Dust on the two guide rods of an air cylinder is wiped off by oiled felt rings, and this part keeps each felt in place round its 30 mm rod. It sits in a 40 mm recess between a circlip, whose inner face is the datum, and the end of a bronze bush 4.5 mm further in; the felt measures 29.5 x 37 x 3 mm and must not rattle or turn loose as the rod slides past at up to 400 mm/s. The part must never touch the rod, goes in by hand, and is needed 6,000 times a year for use at -10 to 60 °C.

Acetal stands up to oil and moulds cleanly in thin walls, and 6,000 a year carries a small mould.

The cup is 4.3 mm high in 4.5 mm of room, so the circlip always snaps home. Its floor, 1.5 mm thick, rests on the circlip and the open side faces the bush. The pocket is then 2.8 mm deep for a 3 mm felt. The felt stands 0.2 mm proud, just meets the bush and takes up the cup's end play.

The outside is 39.8 mm at the rim, a hand fit in the recess. The 37 mm pocket leaves a wall of about 1.35 mm. The hole is 31 mm, which keeps the cup at least 0.4 mm off the rod even when the felt is worn.

It parts at the rim, and 1 degree of draft on the walls lets it leave the mould. The corner inside the pocket has a 0.75 mm radius.

The part in FreeCAD (millimetres):

```python
"""Felt holder."""

import math
import FreeCAD as App
import Part
from FreeCAD import Vector

WIPER_D, WIPER_L = 40, 8.5  # recess for felt and holder
CLIP_SEAT = 4
HOLDER_PLAY, HOLDER_FLOOR, HOLDER_HOLE, MOULD_DRAFT = 0.2, 1.5, 31, 1
HOLDER_L = WIPER_L - CLIP_SEAT - HOLDER_PLAY
FELT_OD = 37


def tan(degrees):
    return math.tan(math.radians(degrees))


def half_section(*points):
    """A closed outline of (radius, z) points, to revolve about Z."""
    outline = [Vector(x, 0, z) for x, z in points]
    return Part.Face(Part.makePolygon(outline + outline[:1]))


def circles(part, d, z=None):
    """The round edges of one diameter about Z, at one height if given."""
    found = [e for e in part.Edges if isinstance(e.Curve, Part.Circle) and abs(e.Curve.Radius - d / 2) < 1e-4]
    return found if z is None else [e for e in found if abs(e.Curve.Center.z - z) < 1e-4]


r = (WIPER_D - HOLDER_PLAY) / 2
holder = half_section(
    (HOLDER_HOLE / 2, 0), (r - HOLDER_L * tan(MOULD_DRAFT), 0), (r, HOLDER_L), (FELT_OD / 2 + (HOLDER_L - HOLDER_FLOOR) * tan(MOULD_DRAFT), HOLDER_L), (FELT_OD / 2, HOLDER_FLOOR),
    (HOLDER_HOLE / 2 + HOLDER_FLOOR * tan(MOULD_DRAFT), HOLDER_FLOOR)).revolve(Vector(0, 0, 0), Vector(0, 0, 1), 360)
holder = holder.makeFillet(HOLDER_FLOOR / 2, circles(holder, FELT_OD, HOLDER_FLOOR))

result = holder
Part.show(result)
```
